We need the large wheel of a robot column's first gear stage, 400 a year. It turns a hollow centre gear that drives the main reducer.

The mating pinion has 35 teeth, module 1.25, 20° pressure angle, and its axis is 93.75 mm away. Its teeth run from 2 mm below the centre gear's shoulder to 14 mm above it.

The wheel sits on a ground seat of 62.05 mm diameter against that shoulder, which is 68 mm across. A key 6 wide and 10 long stands 2.5 mm above the seat. The upper bearing begins 14 mm above the shoulder, and the gear room is 156 mm in diameter.

The worst torque is 63 N m, in both directions, at up to 1360 rpm. The stage runs in grease and should last as long as the robot.

Centre distance and module settle the tooth count: 2 × 93.75 / 1.25 − 35 = 115. The tip diameter is then 146.25 mm, inside the 156 mm room.

At the pitch radius of 71.9 mm, 63 N m makes a tooth force of 877 N. With a face width of 12 mm and a form factor of about 0.44, the root sees 877 / (12 × 1.25 × 0.44) = 133 MPa. That is low for 16MnCr5, which is case hardened here against wear. The width also leaves 2 mm to the bearing.

The wheel is a plain disc, turned from hollow bar. With no hub in the way, the hob runs out at both faces and the keyway can be broached straight through. The bore is ground to 62 mm after hardening, for a 0.05 mm press fit; the key backs it up when the torque reverses.

CAD program (FreeCAD, mm):

```python
"""Centre wheel. Heights count from the robot's floor; the centre gear's shoulder lies at z = 245."""

import math
import FreeCAD as App
import Part
from FreeCAD import Vector

KEY_PROUD = 2.5
KEY_PLAY = 0.04
BACKLASH = 0.08
J1_MODULE = 1.25
J1_WHEEL_TEETH = 115
WHEEL_FROM = 245
WHEEL_TO = 257
WHEEL_SEAT, WHEEL_KEY = 62, (6, 10, 3.5)  # under the centre wheel; its key's width, length and depth in the shaft


def polar(r, angle):
    return Vector(r * math.cos(math.radians(angle)), r * math.sin(math.radians(angle)), 0)


def gear_outline(module, teeth):
    """Involute teeth of 20 degrees, the first one on +x."""
    pressure = math.radians(20)
    pitch, tip, root = module * teeth / 2, module * (teeth / 2 + 1), module * (teeth / 2 - 1.25)
    base, corner = pitch * math.cos(pressure), 0.3 * module

    def half(r):
        roll = math.acos(min(base / r, 1))
        return math.degrees((math.pi * module / 2 - BACKLASH) / (2 * pitch) + math.tan(pressure) - pressure - math.tan(roll) + roll)

    foot = max(base, root + 1.5 * corner)
    flank = [(root, half(foot) + math.degrees(corner / root)), (foot, half(foot)), ((foot + tip) / 2, half((foot + tip) / 2)), (tip, half(tip))]
    knee = (root + corner / 2, half(foot) + math.degrees(0.25 * corner / root))
    edges = []
    for k in range(teeth):
        turn = 360 * k / teeth
        low = [polar(r, turn - angle) for r, angle in flank]
        high = [polar(r, turn + angle) for r, angle in flank]
        following = polar(root, turn + 360 / teeth - flank[0][1])
        edges += [
            Part.Arc(low[0], polar(knee[0], turn - knee[1]), low[1]).toShape(),
            Part.Arc(low[1], low[2], low[3]).toShape(),
            Part.LineSegment(low[3], high[3]).toShape(),
            Part.Arc(high[3], high[2], high[1]).toShape(),
            Part.Arc(high[1], polar(knee[0], turn + knee[1]), high[0]).toShape(),
            Part.LineSegment(high[0], following).toShape(),
        ]
    return Part.Face(Part.Wire(edges))


def tip_radius(module, teeth):
    return module * (teeth / 2 + 1)


WHEEL_R = tip_radius(J1_MODULE, J1_WHEEL_TEETH)
WHEEL_KEYWAY = WHEEL_SEAT / 2 + KEY_PROUD + 0.3
CHAMFER = 0.5
height = WHEEL_TO - WHEEL_FROM
below = Vector(0, 0, WHEEL_FROM - 1)

wheel = gear_outline(J1_MODULE, J1_WHEEL_TEETH).extrude(Vector(0, 0, height))
wheel.translate(Vector(0, 0, WHEEL_FROM))

# Chamfered tips; the cones' seams lie in the tooth gap on -x
narrow = WHEEL_R - CHAMFER - 1
wide = narrow + height + 2
for r0, r1 in ((narrow, wide), (wide, narrow)):
    cone = Part.makeCone(r0, r1, height + 2, below)
    cone.rotate(Vector(0, 0, 0), Vector(0, 0, 1), 180)
    wheel = wheel.common(cone)

# Keyway
key_width = WHEEL_KEY[0] + KEY_PLAY
wheel = wheel.cut(Part.makeBox(WHEEL_KEYWAY, key_width, height + 2, Vector(0, -key_width / 2, WHEEL_FROM - 1)))

# Bore with a lead at both ends
seat = WHEEL_SEAT / 2
wheel = wheel.cut(Part.makeCylinder(seat, height + 2, below))
wheel = wheel.cut(Part.makeCone(seat + CHAMFER + 1, seat + CHAMFER - 1, 2, below))
wheel = wheel.cut(Part.makeCone(seat + CHAMFER - 1, seat + CHAMFER + 1, 2, Vector(0, 0, WHEEL_TO - 1)))

result = wheel
Part.show(result)
```
